Light from an LED behind a module cage has to reach the front panel. Datum: LED centre and board top. Dimensions in mm, forward and up.

1. The LED is 0.8 high. The panel hole is 3 in diameter, 12.65 high; the panel's mid-plane is 60 forward.
2. A heat sink lies between, from 4.6 to 51.4 forward. It has a central lane 3.2 wide, whose floor rises to 11.75.
3. The cage's rear wall, 0.25 thick, has its outer face 4.1 forward and a 1.6 hole at 7.5 high.
4. An upright sheet, 53.45 to 53.7 forward, has a 1.1 hole at 10.9 high and, above it, a notch of 1.3 radius centred 13.2 high.
5. A holder fitted later from behind grips the foot in a 2.5 bore; its top is 4.05 high.
6. It is fitted from above, without tools or glue.
7. UL 94 V-0; -40 to 85 °C; 200,000 a year.

V-0 rules out acrylic, so I mould the pipe in clear polycarbonate. All its bends lie in one plane, which is also the parting plane of a polished tool.

A diameter of 2.5 mm leaves 0.35 mm on each side in the sink's lane. The run is centred 13.75 mm high, at least 0.6 mm clear of the lane's highest floor, and dips 1.1 mm to the panel hole. A 0.4 mm chamfer helps the tip find that hole. The foot stands 0.35 mm above the LED.

Two pegs point at each other and clasp the two sheets from outside: a 1 mm post facing back through the upright, and a 1.5 mm barb facing forward into the rear wall. The post hooks in first. The barb's underside is ramped, so it rides over the wall's edge as the pipe swings down. A collar rests on the holder.

The upper bend has a radius of only 3.5 mm and loses light at its outer side, so brightness has to be measured.

The part in FreeCAD (millimetres):

```python
"""Light pipe.

x points forward, and x = 0 is 64.5 forward of the LED's centre; z = 0 is the top of the board.
"""

import math

import FreeCAD as App
import Part
from FreeCAD import Vector

T = 0.25
PORT_H = 8.8
STANDOFF, REAR = 0.3, -60.4
FLOOR = STANDOFF + T
PORT_Z = FLOOR + PORT_H / 2
UPRIGHT_X = -11.05
POST_D = 1
POST_L = 0.8
POST_Z = 10.9
PEG_D, PEG_L, PEG_Z, PEG_NOSE = 1.5, 0.5, 7.5, 0.5  # the barb is a round peg, ramped underneath
PIPE_D, PIPE_R, PIPE_Z, PIPE_TIP_Z = 2.5, 3.5, 13.75, PORT_Z + 7.7
PIPE_X, PIPE_DIP, PIPE_DIP_R, PIPE_TIP = -64.5, (-13.5, -8.5), 15, -4
PIPE_FOOT, TIP_LEAD, KEEL_L, KEEL_W, STRUT_D = 1.15, 0.4, 1, 1.4, 2
COLLAR_D, COLLAR_H = 3.8, 1  # it stands on the holder's jaws
HOLDER_TOP = 4.05

FORWARD = Vector(1, 0, 0)
keel_origin = Vector(UPRIGHT_X + T, 0, POST_Z)
strut_origin = Vector(REAR, 0, PEG_Z)

# both bends of the dip turn by the same angle
dip_angle = math.atan2(PIPE_Z - PIPE_TIP_Z, PIPE_DIP[1] - PIPE_DIP[0])
dip_t = PIPE_DIP_R * math.tan(dip_angle / 2)  # from a corner to the end of its arc
bend = Vector(dip_t * (1 + math.cos(dip_angle)), 0, -dip_t * math.sin(dip_angle))
half_bend = Vector(
    PIPE_DIP_R * math.sin(dip_angle / 2), 0, -PIPE_DIP_R * (1 - math.cos(dip_angle / 2))
)

foot = Vector(PIPE_X, 0, PIPE_FOOT)
elbow_start = Vector(PIPE_X, 0, PIPE_Z - PIPE_R)
elbow_mid = elbow_start + Vector(
    PIPE_R * (1 - math.sqrt(0.5)), 0, PIPE_R * math.sqrt(0.5)
)
elbow_end = Vector(PIPE_X + PIPE_R, 0, PIPE_Z)
dip_start = Vector(PIPE_DIP[0] - dip_t, 0, PIPE_Z)
dip_end = Vector(PIPE_DIP[1] + dip_t, 0, PIPE_TIP_Z)
tip = Vector(PIPE_TIP, 0, PIPE_TIP_Z)

path = Part.Wire(
    [
        Part.LineSegment(foot, elbow_start).toShape(),
        Part.Arc(elbow_start, elbow_mid, elbow_end).toShape(),
        Part.LineSegment(elbow_end, dip_start).toShape(),
        Part.Arc(dip_start, dip_start + half_bend, dip_start + bend).toShape(),
        Part.LineSegment(dip_start + bend, dip_end - bend).toShape(),
        Part.Arc(dip_end - bend, dip_end - half_bend, dip_end).toShape(),
        Part.LineSegment(dip_end, tip).toShape(),
    ]
)
profile = Part.Wire([Part.makeCircle(PIPE_D / 2, foot, Vector(0, 0, 1))])
pipe = path.makePipeShell([profile], True, False)
tip_face = max(pipe.Faces, key=lambda face: face.CenterOfMass.x)
pipe = pipe.makeChamfer(TIP_LEAD, tip_face.Edges)  # finds the bezel's hole

collar = Part.makeCylinder(COLLAR_D / 2, COLLAR_H, Vector(PIPE_X, 0, HOLDER_TOP))

# ahead of the upright
keel_side = Vector(0, KEEL_W / 2, 0)
keel_rise = Vector(0, 0, KEEL_W)  # ends inside the pipe
keel_bottom = Part.Arc(
    keel_origin + keel_side,
    keel_origin - Vector(0, 0, KEEL_W / 2),
    keel_origin - keel_side,
).toShape()
keel_top = Part.makePolygon(
    [
        keel_origin - keel_side,
        keel_origin - keel_side + keel_rise,
        keel_origin + keel_side + keel_rise,
        keel_origin + keel_side,
    ]
)
keel = Part.Face(Part.Wire([keel_bottom] + keel_top.Edges)).extrude(FORWARD * KEEL_L)

# post
post = Part.makeCone(
    POST_D / 2,
    POST_D / 2 - POST_L * math.tan(math.radians(3)),
    POST_L,
    keel_origin,
    Vector(-1, 0, 0),
)

# barb: it clears the sink, and its ramp rides over the rear wall
ramp_points = [
    Vector(REAR, -PEG_D, PEG_Z - STRUT_D / 2),
    Vector(REAR + PEG_L, -PEG_D, PEG_Z - STRUT_D / 2),
    Vector(REAR + PEG_L, -PEG_D, PEG_Z + PEG_D / 2 - PEG_NOSE),
]
ramp = Part.Face(Part.makePolygon(ramp_points + ramp_points[:1])).extrude(Vector(0, 2 * PEG_D, 0))
barb = Part.makeCylinder(PEG_D / 2, PEG_L, strut_origin, FORWARD).cut(ramp)

# from the leg to the rear wall
strut = Part.makeCylinder(STRUT_D / 2, REAR - PIPE_X, Vector(PIPE_X, 0, PEG_Z), FORWARD)

result = pipe.multiFuse([collar, keel, post, strut, barb]).removeSplitter()
Part.show(result)
```
